A crank raises a warehouse robot's load by pushing a rocker through one rod. Seen from the side, with x rearward and z up from the floor, the crank's axis is at (195, 126) mm and its throw is 29.7 mm. The rocker's pin travels from (82, 145.7) with the lift down to (22, 145.7) with it up, and both ends must be dead centres. Both pins are 16 mm across and run in bought bronze bushes, 16 × 20 × 18 mm. The rocker's fork has a 19 mm gap, and the crank's flat face lies 11 mm from the rod's middle plane. The rod is pushed with up to 6.8 kN. 1,000 a year.

Dead centres at both ends fix the length. The rocker's pin is 114.7 mm from the crank's axis when down and 174.1 mm when up. Adding the throw to the first, or taking it from the second, gives 144.4 mm between eyes.

The rod is a straight bar with round ends, laser-cut from 15.9 mm S355. The 18 mm bushes stand about 1 mm out on each side, so bronze and not the rod's face rubs in the fork. The rod passes the crank's face with 3 mm to spare.

A 32 mm width leaves 6 mm round each 20 mm eye. The push gives 6,800/(32 × 15.9) = 13 MPa in the shank, and buckling is far off in so short a bar. The eyes are reamed after cutting, with 0.5 mm lead-ins for pressing in the bushes.

CAD program (CadQuery, mm):

```python
"""Connecting rod, lying flat: the rocker's eye is on the origin, the crank's is on +x, and z runs through the thickness."""

from math import asin, cos, degrees, hypot, radians
import cadquery as cq

SIDES = (1, -1)
T_16 = 15.88
LEAD_IN = 0.5  # chamfer at the mouth of a fitted bore
STROKE = 60
ARM_R = 65
ROCKER_X = (-178, 52)
ROCKER_Z = 88
EYE_R = 16
BUSH_D = 20
CRANK_X = 195
CRANK_Z = 126
SWING = degrees(asin(STROKE / 2 / ARM_R))  # of the rocker's lever, each way from upright
ARM_REACH = ARM_R * cos(radians(SWING))
LEVER_LOW, LEVER_HIGH = [(ROCKER_X[1] + way * STROKE / 2, ROCKER_Z + ARM_REACH) for way in SIDES]
NEAR, FAR = [hypot(CRANK_X - x, CRANK_Z - z) for x, z in (LEVER_LOW, LEVER_HIGH)]
ROD_L = round((FAR + NEAR) / 2, 1)

length = ROD_L

result = (
    cq.Workplane("XY")
    .center(length / 2, 0)
    .slot2D(length + 2 * EYE_R, 2 * EYE_R)
    .extrude(T_16)
    .faces(">Z")
    .workplane(origin=(0, 0, T_16))
    .pushPoints([(0, 0), (length, 0)])
    .cskHole(BUSH_D, BUSH_D + 2 * LEAD_IN, 90)
)
```
